- This plate closes the underside of a drone's motor mount. It ties together the lower ends of four M3 bolts that clamp the arm.
- Datum: the motor's axis, with x along the arm.
- Bolts at x = ±26 and y = ±11.5 mm. Their lock nuts, 6.4 mm over corners, bear on the plate's lower face.
- Its upper face lies flat against two clamp blocks, each 30 mm wide and 6 mm thick along the arm, centred at x = ±26.
- Load: the rotor's 36 N of thrust, 9 N at each nut, plus the bolts' tension. The motor's 0.9 N m reaction acts about its axis.
- Indoors, dry, vibrating.
- Eight needed each year.

With only 9 N of thrust at each nut, a flat 2 mm plate is enough. I rout it from phenolic laminate, which is light and needs no tooling for eight pieces.

The outline is 64 × 33 mm with 4 mm corners. It covers both clamp blocks in full and leaves at least 3.3 mm between a bolt hole and the edge. The 3.4 mm holes give the M3 bolts some play, so the clamps can settle on the tube.

Nothing bears on the middle, so a 32 × 16 mm window takes weight out there. It ends 7 mm short of the clamp blocks, which keep their full support. The window's 6 mm corners suit a router bit.

The part in build123d (millimetres):

```python
"""Under plate."""

from build123d import *

MOTOR_R = 300
PLATE = 2
M3_CLEAR = 3.4
CLAMP_PITCH = 23
MOTOR_CLAMPS = (MOTOR_R - 26, MOTOR_R + 26)


def holes(d, spots):
    with Locations(*spots):
        Circle(d / 2, mode=Mode.SUBTRACT)


def windows(width, length, radius, spots):
    with Locations(*spots):
        RectangleRounded(width, length, radius, mode=Mode.SUBTRACT)


def clamp_bolts(stations, origin=0):
    return [(r - origin, side * CLAMP_PITCH / 2) for r in stations for side in (-1, 1)]


with BuildPart() as plate:
    with BuildSketch():
        RectangleRounded(64, 33, 4)
        holes(M3_CLEAR, clamp_bolts(MOTOR_CLAMPS, MOTOR_R))
        windows(32, 16, 6, [(0, 0)])
    extrude(amount=PLATE)

result = plate.part
```
